Job: the sliding inner part of a crane's support leg. All lengths are from its outer end, with the part pushed in.

- It slides in a tube with a clear inside of 72 x 82 mm (height 82), whose mouth is at 70 mm.
- It draws out by 800 mm and is locked every 200 mm by a 12 mm plunger from above, at 212 mm.
- An M12 bolt through one side of the tube, at 550 mm, reaches 4 mm into the part's space and must stop it at 803 mm.
- A switch on the other side, at 620 mm, must see steel at every setting except fully out.
- The foot's post joins underneath; its centre is at 35 mm. It pushes up with 9 kN, or 13 kN when another foot goes light.
- Mud and rain; 100 a year.

Fully drawn, the foot is 835 mm from the tube's mouth, so this is a beam first. Rectangular S355 tube, 70 x 80 x 8, leaves 1 mm of play all round and is sawn to length.

Five 13 mm holes in the top, from 212 to 1,012 mm, take the plunger. With the leg fully out, the first hole beyond the mouth is the weakest section, 777 mm from the foot. There 13 kN gives 13,000 x 777 / 33,900 = 298 MPa, and 9 kN gives 206.

The stop bolt runs in a groove 14 wide and 6 deep, milled at mid-height where bending hardly stresses the wall. It ends 41 mm before the tube does, and that closed end catches the bolt.

The length of 1,400 mm also works the switch. At 600 mm of draw the switch still faces steel; at 800 mm the tube's end has passed it by 20 mm. No separate target is needed, and the side facing the switch stays plain.

CAD program (FreeCAD, mm):

```python
"""Leg extension."""

import FreeCAD as App
import Part
from FreeCAD import Vector

NY = Vector(0, -1, 0)
LEG_L = 1400
EXT_W, EXT_H, EXT_L, EXT_STEP, EXT_TRAVEL, PLUNGER_X = 70, 80, 1400, 200, 800, 1258
POST_L = 70
EXT_WALL = 8
INDEX_D = 12
EXT_STOP_X = 920
GROOVE_W = 14
GROOVE_DEPTH = 6
OVERRUN = 3
GROOVE_ENDS = (EXT_STOP_X - EXT_TRAVEL - OVERRUN + (GROOVE_W - 12) / 2, EXT_STOP_X + OVERRUN)


def rounded_bar(w, h, length, r):
    bar = Part.makeBox(w, h, length, Vector(-w / 2, -h / 2, 0))
    corners = [e for e in bar.Edges if e.BoundBox.ZLength > length / 2]
    return bar.makeFillet(r, corners)


def hollow_section(w, h, wall, length):
    outer = rounded_bar(w, h, length, 2 * wall)
    return outer.cut(rounded_bar(w - 2 * wall, h - 2 * wall, length, wall))


def slot(x, z0, z1, width, depth):
    r = width / 2
    a, b = Vector(x, -r, z0), Vector(x, -r, z1)
    c, d = Vector(x, r, z1), Vector(x, r, z0)
    wire = Part.Wire([
        Part.LineSegment(a, b).toShape(),
        Part.Arc(b, Vector(x, 0, z1 + r), c).toShape(),
        Part.LineSegment(c, d).toShape(),
        Part.Arc(d, Vector(x, 0, z0 - r), a).toShape(),
    ])
    return Part.Face(wire).extrude(Vector(-depth, 0, 0))


def make_leg_extension():
    """z runs outward from the leg's hinge, y is up. Pushed right in, the part lies from z = 70 to its outer end at z = 1470."""
    part = hollow_section(EXT_W, EXT_H, EXT_WALL, EXT_L)
    part.translate(Vector(0, 0, LEG_L + POST_L - EXT_L))
    for out in range(0, EXT_TRAVEL + 1, EXT_STEP):
        part = part.cut(Part.makeCylinder((INDEX_D + 1) / 2, 10, Vector(0, EXT_H / 2, PLUNGER_X - out), NY))
    # for the pull-out stop's bolt
    part = part.cut(slot(EXT_W / 2, GROOVE_ENDS[0], GROOVE_ENDS[1], GROOVE_W, GROOVE_DEPTH))
    return part.removeSplitter()


result = make_leg_extension()
Part.show(result)
```
